One part must hold the electrics and landing gear in a foam airplane's belly. Coordinates: x left, station aft of the nose, height above the belly skin.

- Cell 6 × 20 × 31.5 mm, with a plug pair 3.1 × 6.4 × 10.5 mm.
- Door, 13.1 wide, to station 85.6, on a 1 mm pin at station 46.3, height −0.5. Its 8 mm catch hooks aft to station 90.2 at height 3.1.
- Receiver, underside at 5.8: 1.7 × 5 mm screws at (±5.2, 94.3) and (5.2, 120.7); 1.4 mm locating holes at (0, 93.9) and (−5.7, 121.2). Switch at (0, 98), lamp (−5.3, 102.3), antenna (0, 120.4).
- Landing wire, 0.8 mm: a loop 9.4 high at station 42, legs 10.6 apart, springing outward.

Room: stations 36 to 127, 22 wide, heights −3 to 25. Landings bring 1.3 N. We make 100,000 a year.

Door, catch, wire and receiver must line up with each other, and foam can't hold such positions. So one ABS moulding carries them all, on a plate 87 × 18.4 × 1.2 mm that also gives the glue its area.

The cell stands on edge with its plugs beside it: 6 + 1.5 for a dividing wall + 3.1 plus play makes a bay 12 mm wide. A sloping rib behind guides the cell into its seat. The bay is open aft for the leads.

The wire's slot has pointed ends, so the springing legs centre themselves, and ribs keep the loop upright. The hinge lugs stand proud of the plate, and a bar ahead of them stops the open door. The catch hooks 0.6 mm over its ledge.

Bosses and pegs hold the receiver at 5.8 mm and fix its place over the openings. Everything draws up or down except the hinge holes, which take two slides.

CAD program (CadQuery, mm):

```python
"""Belly box."""

import math
import cadquery as cq


def tan(degrees):
    return math.tan(math.radians(degrees))


SIDES = (1, -1)  # left, right
WALL = 1.2  # of the ABS mouldings
DRAFT = 0.7
RIB_DRAFT = 0.55
SHUT_OFF = 3  # where steel shuts on steel
SHORT_SCREW_L = 5
PILOT_D = 1.3
PLATE_W, PLATE_Y, PLATE_T, PLATE_R = 18.4, (38, 125), WALL, 2.5
BAY_W, BAY_Y, BAY_TOP = 12, (48.2, 85.2), 22.1
RIM_W, RIM_Y = 15.2, (43.4, 87)
DOOR_W, DOOR_END, DOOR_R, DOOR_PLAY = 13.1, 85.6, 2.5, 0.2
STOP_HIGH = 1.9
HINGE_Y = 46.3
HINGE_Z = -0.5
KNUCKLE_R = 1.7
HINGE_D = 1
HINGE_PRESS = 0.01
HINGE_WINDOW = (5.5, 7.7)  # the pin shows between these
CATCH_W = 8
CATCH_BACK = 89.4
DIP_END, DIP_DEPTH = 93.3, 1.6
LEDGE_Y = CATCH_BACK + DOOR_PLAY
SWITCH_Y, SWITCH_SLOT = 98, (5.6, 2.8)
LAMP_AT, LAMP_D = (-5.3, 102.3), 2
ANTENNA_Y = 120.4
ANTENNA_HOLE = 1.8
SLEEVE_BOSS = 4.2
SLEEVE_L = 2
GEAR_D = 0.8
GEAR_Y = 42
GEAR_TOP = 9
GEAR_SLOT, GEAR_RIB_X, GEAR_RIB_GAP = (11.5, 2), 1.9, 1
BOARD_T = 0.8
BOARD_Y, BOARD_Z = 108.5, 5.8  # its origin, and the face toward the belly
PEGS = [(0, -14.6), (5.7, 12.7)]
PEG_D = 1.2
POST_D = 2.4
BOARD_SCREWS, BOARD_BOSS = [(5.2, -14.2), (-5.2, -14.2), (-5.2, 12.2)], 3.7  # the switch lies inside their triangle
CELL_AT = (-2.5, 64.5, 11.65)
BT = (3.1, 6.4, 7)
BT_GRIP = 3.5
BT_AT = (4.15, 68, 4.6)  # its mouth, beside the cell and just inside the door
RIB_T = 1.5
DIVIDER_X, DIVIDER_Y, DIVIDER_FOOT = 1.75, (57, 76), 1.8  # the wall between the cell and its plugs
STOP_Y, RAMP_TOP, RAMP_FOOT = 80.7, 20.2, 12.2  # the cell's stop, and the heights between which it slopes aft as a lead-in
NEST_X, NEST_PLAY = 4.9, 0.3


def span(ends):
    return ends[1] - ends[0]


def middle(ends):
    return (ends[0] + ends[1]) / 2


def plan(width, ends, z=0, radius=0, x=0):
    """A level rectangle between two stations."""
    outline = cq.Sketch().rect(width, span(ends))
    if radius:
        outline = outline.vertices().fillet(radius)
    return cq.Workplane("XY", origin=(x, middle(ends), z)).placeSketch(outline)


def rib(width, ends, top, depth, x):
    """A drafted rib, drawn down from its root."""
    root = cq.Plane(origin=(x, middle(ends), top), xDir=(1, 0, 0), normal=(0, 0, -1))
    return cq.Workplane(root).rect(width, span(ends)).extrude(depth, taper=RIB_DRAFT)


def posts(spots, diameter, height):
    """Drafted bosses on the plate."""
    return (
        cq.Workplane("XY", origin=(0, 0, PLATE_T))
        .pushPoints(spots)
        .circle(diameter / 2)
        .extrude(height, taper=DRAFT)
    )


def bay(grow):
    """The battery bay, open at the back: its room, or grown by the wall its outside."""
    top = BAY_TOP + grow
    lean = top * tan(DRAFT)
    width = BAY_W + 2 * grow
    low = (BAY_Y[0] - grow, BAY_Y[1])
    high = (BAY_Y[0] - grow + lean, BAY_Y[1] - top * tan(SHUT_OFF))
    return (
        cq.Workplane("XY")
        .moveTo(0, middle(low))
        .rect(width, span(low))
        .workplane(offset=top)
        .moveTo(0, middle(high))
        .rect(width - 2 * lean, span(high))
        .loft(ruled=True)
    )


def gear_slot(grow=0):
    """A slot with pointed ends, in which the two legs of the wire nest."""
    length, width = GEAR_SLOT[0] / 2, GEAR_SLOT[1] / 2
    if grow:
        outline = plan(2 * (length + grow), (GEAR_Y - width - grow, GEAR_Y + width + grow), 0, 1)
        return outline.extrude(GEAR_TOP + GEAR_D / 2 + grow, taper=DRAFT)
    corners = [(length, 0), (length - width, width), (width - length, width), (-length, 0), (width - length, -width), (length - width, -width)]
    return (
        cq.Workplane("XY", origin=(0, GEAR_Y, 0))
        .polyline(corners)
        .close()
        .extrude(GEAR_TOP + GEAR_D / 2, taper=RIB_DRAFT)
    )


def catch_room():
    """The opening for the door's loop, and the dip round its finger tab."""
    width = CATCH_W + 2 * DOOR_PLAY
    dip = plan(width, (BAY_Y[1] - 3, DIP_END), 0, 2.2).extrude(DIP_DEPTH)
    return dip.union(plan(width, (BAY_Y[1] - 1, LEDGE_Y)).extrude(DIP_DEPTH + WALL))


def hinge_bar(ends, radius=KNUCKLE_R):
    """A round bar on the door's hinge line, between two values of x."""
    return cq.Workplane("YZ", origin=(ends[0], HINGE_Y, HINGE_Z)).circle(radius).extrude(span(ends))


def hinge_windows():
    return [
        plan(span(HINGE_WINDOW), (HINGE_Y - 2, HINGE_Y + 2), HINGE_Z, x=side * middle(HINGE_WINDOW)).extrude(-2)
        for side in SIDES
    ]


def on_board(u, v):
    """The receiver lies face down: its u runs to the airplane's right."""
    return -u, BOARD_Y + v


def cell_ramp():
    """The rib behind the cell: a cell that is started too far aft slides down its slope into the seat."""
    aft = BAY_Y[1] - RAMP_FOOT * tan(SHUT_OFF)
    profile = (
        cq.Workplane("YZ", origin=(-BAY_W / 2, 0, 0))
        .polyline([(STOP_Y - 0.05, BAY_TOP), (STOP_Y, RAMP_TOP), (aft - 0.6, RAMP_FOOT), (aft + 1, RAMP_FOOT), (aft + 1, BAY_TOP)])
        .close()
        .extrude(BAY_W)
    )
    return profile.intersect(rib(RIB_T, (STOP_Y - 1, aft + 1), BAY_TOP, BAY_TOP - RAMP_FOOT, CELL_AT[0])).intersect(bay(0))


def make_belly_box():
    pegs = [on_board(*spot) for spot in PEGS]
    screws = [on_board(*spot) for spot in BOARD_SCREWS]

    box = plan(PLATE_W, PLATE_Y, 0, PLATE_R).extrude(PLATE_T)
    # posts and bosses of the receiver
    box = box.union(posts(pegs, POST_D, BOARD_Z - PLATE_T))
    box = box.union(posts(screws, BOARD_BOSS, BOARD_Z - PLATE_T))
    box = box.union(plan(RIM_W, RIM_Y, PLATE_T, 1).extrude(WALL))
    box = box.union(
        plan(CATCH_W + 2 * (DOOR_PLAY + WALL), (BAY_Y[1] + 0.2, DIP_END + WALL), PLATE_T, 1).extrude(DIP_DEPTH + WALL - PLATE_T)
    )
    box = box.union(bay(WALL)).union(gear_slot(WALL))
    box = box.union(hinge_bar((-PLATE_W / 2, PLATE_W / 2)))
    box = box.union(plan(PLATE_W, (HINGE_Y - KNUCKLE_R, HINGE_Y + KNUCKLE_R), HINGE_Z).extrude(-HINGE_Z))

    rebate = DOOR_W + 2 * DOOR_PLAY
    stop = HINGE_Y - KNUCKLE_R - DOOR_PLAY  # the open door rests on this bar
    box = box.cut(plan(rebate, (stop, BAY_Y[0] + 5), -3).extrude(PLATE_T + 3))
    box = box.cut(plan(rebate, (BAY_Y[0], DOOR_END + DOOR_PLAY), 0, DOOR_R + DOOR_PLAY).extrude(PLATE_T))
    box = box.union(plan(GEAR_SLOT[0], (stop - WALL, stop)).extrude(-STOP_HIGH))

    for room in (bay(0), gear_slot(), catch_room(), *hinge_windows(), hinge_bar((-PLATE_W, PLATE_W), (HINGE_D - HINGE_PRESS) / 2)):
        box = box.cut(room)

    for x in (GEAR_RIB_X, -GEAR_RIB_X):  # ribs that keep the wire upright
        for way in SIDES:
            ends = sorted((GEAR_Y + way * GEAR_RIB_GAP * 0.41, GEAR_Y + way * (GEAR_SLOT[1] + WALL) / 2))
            box = box.union(rib(RIB_T, ends, GEAR_TOP + GEAR_D / 2, GEAR_TOP, x))

    wall = BAY_W / 2 + 0.3
    box = box.union(cell_ramp())
    box = box.union(rib(RIB_T, DIVIDER_Y, BAY_TOP, BAY_TOP - DIVIDER_FOOT, DIVIDER_X))
    front, back, clear = BT_AT[1] - BT[2], BT_AT[1] + BT_GRIP, NEST_PLAY + RIB_T / 2 - 0.15
    ribs = [(y, BAY_TOP - BT_AT[2] + 1) for y in (front - clear, back + clear)]  # nest of the battery plugs
    ribs += [(middle((front, back)), BAY_TOP - BT_AT[2] - BT[1] / 2 - NEST_PLAY)]
    for y, depth in ribs:
        box = box.union(rib(wall - NEST_X, (y - RIB_T / 2, y + RIB_T / 2), BAY_TOP, depth, (NEST_X + wall) / 2))

    box = box.cut(plan(SWITCH_SLOT[0], (SWITCH_Y - SWITCH_SLOT[1] / 2, SWITCH_Y + SWITCH_SLOT[1] / 2), 0, 0.7).extrude(PLATE_T))
    box = box.cut(cq.Workplane("XY").moveTo(*LAMP_AT).circle(LAMP_D / 2).extrude(PLATE_T))

    box = box.union(posts([(0, ANTENNA_Y)], SLEEVE_BOSS, SLEEVE_L))
    box = (
        box.copyWorkplane(cq.Workplane("XY", origin=(0, 0, PLATE_T + SLEEVE_L)))
        .pushPoints([(0, ANTENNA_Y)])
        .hole(ANTENNA_HOLE)
    )
    box = (
        box.copyWorkplane(cq.Workplane("XY", origin=(0, 0, BOARD_Z)))
        .pushPoints(screws)
        .cskHole(PILOT_D, PILOT_D + 0.5, 90, depth=SHORT_SCREW_L - BOARD_T + 0.6)
    )
    for x, y in pegs:
        box = box.union(
            cq.Workplane(obj=cq.Solid.makeCone(PEG_D / 2 + 0.05, PEG_D / 2 - 0.1, 2 * BOARD_T, cq.Vector(x, y, BOARD_Z)))
        )
    return box


result = make_belly_box()
```
